- The magnetic core of a 480 V to 115 V, 1,725 VA transformer at 60 Hz, running all shift in a hall at up to 40 °C.
- The coil is wound beforehand and the core is built into it. Its tube has a bore of 50.6 × 100.6 mm and is 74.5 mm long. The finished coil reaches 48.9 mm from the bore's centre on the two sides that the core must enclose.
- The primary has 280 turns. Keep the peak flux density between 1.1 and 1.4 T.
- Datum: the centre of the bore at the tube's lower end. Four M6 bolts in insulating sleeves, 6.6 mm outside, with insulating washers under their heads and nuts, clamp the core between steel frames and run parallel to the bore's 100.6 mm side. They lie 62.5 mm to each side, at 12.5 mm below and 87.5 mm above the datum.
- The box leaves 222 mm across the bolts' pitch and 163 mm in depth.
- The whole product must stay under 32 kg; allow 12 kg here.
- Yearly need: 500.

Standard EI 150 laminations fit this coil, so no new press tool is needed. The tongue is 50 mm wide and the stack 100 mm, which leaves 0.3 mm on every side in the bore. About 96% of the stack's height is iron, the rest coating and gaps, so the flux density is 480 / (4.44 × 60 × 280 × 0.0048) = 1.34 T.

The yokes and outer limbs are 25 mm wide. Each carries half the tongue's flux, so they work at the same density. The two windows are 25 × 75 mm and leave 1.1 mm beside the coil and 0.5 mm along it.

The sheets are 0.35 mm M270-35A, thin to keep eddy currents down. E and I pieces are laced into the coil from alternate ends, so each joint is bridged by the next sheet and the air gaps matter less. The stack is then clamped and varnished, which stops the sheets buzzing.

Its 7 mm holes leave 0.2 mm all round the bolts' sleeves. Bare bolts would close a turn around part of the flux through the clamping frames. The iron weighs 15,000 × 100 mm³ × 0.96 × 7.65 g/cm³ = 11.0 kg.

CAD program (OpenSCAD, mm):

```openscad
// Core. The origin is the middle of the lower yoke's outer face, 25 mm below the brief's datum; z runs up along the bore.

$fn = 96;

EI = 150;
STACK = 100;
LIMB = EI / 6;
CORE_BOLTS = [for (z = [0.5, 4.5], x = [-2.5, 2.5]) [x * LIMB, z * LIMB]];
CORE_HOLE = 7;

module holes(places, d) {
    for (p = places)
        translate(p) circle(d = d);
}

module core() {
    rotate([90, 0, 0])
        linear_extrude(STACK, center = true)
            difference() {
                translate([0, 2.5 * LIMB])
                    difference() {
                        square([EI, 5 * LIMB], center = true);
                        for (x = [-1.5, 1.5] * LIMB)
                            translate([x, 0])
                                square([LIMB, 3 * LIMB], center = true);
                    }
                holes(CORE_BOLTS, CORE_HOLE);
            }
}

core();
```
